Spray tank for a drone, slung between its legs. Datum: midway between the four bosses it hangs from, at the level of the tank's flat top, +y to the rear, z up.

- Holds 10 L, with little room left to slosh.
- Hangs from four welded-on bosses, 24 mm across, at (±140, ±72). A battery tray lies 14 mm above the top, out to x ±174.
- Legs, 18 mm thick, pass at (±193, ±72) at the top's level and splay outward 20° going down.
- Two welded filler collars for 48 mm necks at (±218, 120), reachable beside the tray.
- Pump on four 24 mm bosses below: x −5 and 70, y −6 and −70. Outlet fitting over a 30 mm spout at (−66, −8), where it must drain.
- Nothing lower than z −220.
- Pesticides, sun, 3 g landings when full. No screw may pierce the wall.
- 200 a year.

HDPE resists the chemicals and can be spin-welded to the bosses. At 200 a year rotational moulding suits it: the mould is cheap, and the hollow comes out in one piece with a 3 mm wall.

The body is 188 mm deep. At 3 g the liquid presses with 1,000 x 9.81 x 3 x 0.188 = 5.5 kPa, about 0.06 bar. Three beads, 4 mm high, stiffen the broad top and stay 10 mm below the tray.

A plain body in this room would hold far more than 10 L. A bay under the rear, 260 mm wide, cuts it to 11.2 L brim-full, so a full load has little room to surge.

Behind the legs the sides swell into ears that carry the necks at x ±218. The ears fade out downward, and the mould parts at the shoulder 13 mm below the top, so both halves draw. An 8 mm deep funnel in the floor leads to the spout. The front has a shallow recess.

The part in CadQuery (millimetres):

```python
"""Tank. Here z = 0 lies 129 mm above the flat top; x and y count from the brief's datum."""

import cadquery as cq
from math import cos, hypot, radians, sin, tan

TANK_TOP, TANK_SHOULDER, TANK_WALL, TANK_EDGE, FLOOR_EDGE, TANK_DEPTH = -129, -142, 3, 12, 8, 175
TANK_PLAN, TANK_FLOOR = (182, -136, 160, 90), (120, -114, 48, 46)  # half width, front, rear, corner radius
TANK_ROWS = ((0, 1), (10, 0.98), (21, 0.91), (34, 0.75), (49, 0.47), (64, 0.2), (79, 0.05), (94, 0), (109, 0), (124, 0), (139, 0), (152, 0), (164, 0), (TANK_DEPTH, 0))
EAR = ((189, 83), (205, 86), (224, 87), (245, 96), (255, 121), (246, 147), (220, 158), (162, 160))
PANEL_W, PANEL_DOWN, PANEL_IN, PANEL_LEAN, PANEL_RAMP = 124, 14, 5, 3.5, 35
RIB_X, RIB_Y, RIB_R, RIB_H = (-64, 0, 64), (-95, 120), 20, 4  # stiffening beads under the tray
TUNNEL_W, TUNNEL_Y, TUNNEL_TOP, TUNNEL_CORNER, TUNNEL_EDGE, TUNNEL_RIM, TUNNEL_DRAFT = 260, 28, -153, 30, 15, 7, 1.5
NECK_AT = (218, 120)
NECK_D = 48
NECK_TOP = -90
COLLAR_L = 20
SPOUT_AT = (-66, -8)
SPOUT_D = 30
SPOUT_STUB = 6
SUMP_R, SUMP_H = 27, 8
TANK_BOTTOM, STUB_TOP = TANK_SHOULDER - TANK_DEPTH, NECK_TOP - COLLAR_L


def polar(r, angle):
    """The point r out along a ray at that angle."""
    a = radians(angle)
    return cq.Vector(r * cos(a), r * sin(a), 0)


def turned(*points):
    """A solid of revolution about z from (radius, z) corners."""
    return cq.Workplane("XZ").polyline(points).close().revolve(360, (0, 0), (0, 1))


def tank_rim(depth, ears):
    """Points on the right half of a level section: round the front corner, then round the rear one, which swells into an ear."""
    steps, t = len(EAR) + 1, depth / TANK_DEPTH
    belly, slope = 0.1 * t + 0.25 * t ** 2 + 0.65 * t ** 7, 0.3 * t + 1.3 * t ** 2 - 0.6 * t ** 3
    half, front, rear, r = (a + (b - a) * share for a, b, share in zip(TANK_PLAN, TANK_FLOOR, (belly, belly, slope, belly)))
    nose = [cq.Vector(half - r, front + r, 0) + polar(r, a) for a in range(-90, 1, 15)]
    tail = [cq.Vector(half - r, rear - r, 0) + polar(r, 90 * k / steps) for k in range(steps + 1)]
    tail[1:-1] = [plain + (cq.Vector(*ear, 0) - plain) * ears for plain, ear in zip(tail[1:-1], EAR)]
    return [point + cq.Vector(0, 0, TANK_SHOULDER - depth) for point in nose + tail]


def bisector(before, here, after):
    return ((here - before).normalized() + (after - here).normalized()).normalized()


def other_side(point):
    return cq.Vector(-point.x, point.y, point.z)


def tank_section(k, wall):
    """Row k of the tank's skin, moved in square to it by the wall; the first and the last row stay level."""
    last = len(TANK_ROWS) - 1
    above, rim, below = (tank_rim(*TANK_ROWS[min(max(j, 0), last)]) for j in (k - 1, k, k + 1))
    ring, points = [other_side(rim[0]), *rim, other_side(rim[-1])], []
    for j, point in enumerate(rim):
        down = cq.Vector(0, 0, -1) if k == 0 else point - above[j] if k == last else bisector(above[j], point, below[j])
        inward = bisector(*ring[j:j + 3]).cross(down).normalized() * wall
        points.append(point + inward + down * ((wall - inward.z) / down.z * (k == last)))
    split_at, edges = len(rim) - len(EAR) - 2, []
    for side, s in ((points, 1), ([other_side(point) for point in points], -1)):
        nose, tail = side[:split_at], side[split_at:]
        flank = (tail[0] - nose[-1]).normalized()
        edges += [cq.Edge.makeSpline(nose, tangents=[cq.Vector(s, 0, 0), flank], parameters=list(range(len(nose)))),
                  cq.Edge.makeLine(nose[-1], tail[0]),
                  cq.Edge.makeSpline(tail, tangents=[flank, cq.Vector(-s, 0, 0)], parameters=list(range(len(tail))))]
    edges += [cq.Edge.makeLine(point, other_side(point)) for point in (points[0], points[-1])]
    return cq.Wire.assembleEdges(edges)


def tank_mouth(d, length, wall):
    """A neck on z = 0; inside, the wall runs round its root."""
    r, flare = d / 2 - wall, 0.6 * wall
    root = [(r + flare + 1, -wall - 1), (r, flare - wall)] if wall else []
    return turned((0, -10), (r, -10), *root, (r, length), (0, length))


def tank_panel(wall):
    """The shallow recess in the tank's front, which runs out toward the floor."""
    grow = wall * tan(radians(PANEL_RAMP / 2))
    back = cq.Plane(cq.Location((0, TANK_PLAN[1] + PANEL_IN, TANK_SHOULDER - PANEL_DOWN), (90 + PANEL_LEAN, 0, 0)))
    p = cq.Workplane(back).workplane(offset=-wall)
    for out in (0, 15):
        more = grow + out / tan(radians(PANEL_RAMP))
        p = (
            p.workplane(offset=out)
            .moveTo(0, more / 2 - TANK_DEPTH)
            .rect(PANEL_W + 2 * more, 2 * TANK_DEPTH + more)
        )
    return p.loft()


def tank_rib(wall):
    """A round-ended bead along y."""
    r, (front, rear) = RIB_R - wall, RIB_Y
    mid = r * sin(radians(45))
    return (
        cq.Workplane("XY", origin=(0, 0, TANK_TOP + RIB_H - RIB_R))
        .moveTo(0, front - r)
        .threePointArc((mid, front - mid), (r, front))
        .lineTo(r, rear)
        .threePointArc((mid, rear + mid), (0, rear + r))
        .close()
        .revolve(360, (0, 0), (0, 1))
    )


def tank_sump(length, wall):
    """A funnel from the floor on z = 0 to the spout; z points down."""
    slope, r = SUMP_H / (SUMP_R - SPOUT_D / 2), SPOUT_D / 2 - wall
    rise = wall * hypot(1, slope)
    return turned((0, -wall - 1), (SUMP_R + (wall + 1 - rise) / slope, -wall - 1), (r, slope * (SUMP_R - r) - rise), (r, SUMP_H + length), (0, SUMP_H + length))


def tank_tunnel(wall):
    """It is open below and behind."""
    start, front, rear = TANK_BOTTOM - 1, TUNNEL_Y - wall, 2 * TANK_PLAN[2]
    plan = cq.Sketch().rect(TUNNEL_W + 2 * wall, rear - front).vertices().fillet(TUNNEL_CORNER + wall)
    return (
        cq.Workplane("XY", origin=(0, (front + rear) / 2, start))
        .placeSketch(plan)
        .extrude(TUNNEL_TOP + wall - start, taper=TUNNEL_DRAFT)
        .faces(">Z")
        .edges()
        .fillet(TUNNEL_EDGE + wall)
    )


NECKS = [(s * NECK_AT[0], NECK_AT[1]) for s in (1, -1)]


def tank_form(wall, over=0):
    """The tank's outside (wall 0) or the room in it; necks and spout run on by over."""
    sections = [tank_section(k, wall) for k in range(len(TANK_ROWS))]
    p = (
        cq.Workplane("XY")
        .add(sections[0])
        .toPending()
        .extrude(TANK_TOP - wall - TANK_SHOULDER)
        .faces(">Z")
        .edges()
        .fillet(TANK_EDGE - wall)
        .union(cq.Workplane(obj=cq.Solid.makeLoft(sections)))
        .faces("<Z")
        .edges()
        .fillet(FLOOR_EDGE - wall)
        .cut(tank_panel(wall))
    )
    rib = tank_rib(wall)
    for x in RIB_X:
        p = p.union(rib.translate((x, 0, 0)))

    tunnel = tank_tunnel(wall)
    tunnel_edges = cq.Compound.makeCompound(tunnel.edges().vals())

    def on_tunnel_rim(edge):
        """Whether the edge lies on the tunnel's skin, but is not one of its own edges."""
        middle = cq.Vertex.makeVertex(*edge.positionAt(0.5).toTuple())
        return middle.distance(tunnel.val()) < 0.01 < middle.distance(tunnel_edges)

    p = p.cut(tunnel).edges().filter(on_tunnel_rim).fillet(TUNNEL_RIM - wall)
    for at in NECKS:
        p = p.union(tank_mouth(NECK_D, STUB_TOP - TANK_TOP + over, wall).translate((*at, TANK_TOP)))
    sump = tank_sump(SPOUT_STUB + over, wall).rotate((0, 0, 0), (1, 0, 0), 180)
    return p.union(sump.translate((*SPOUT_AT, TANK_BOTTOM)))


result = tank_form(0).cut(tank_form(TANK_WALL, 1))
```
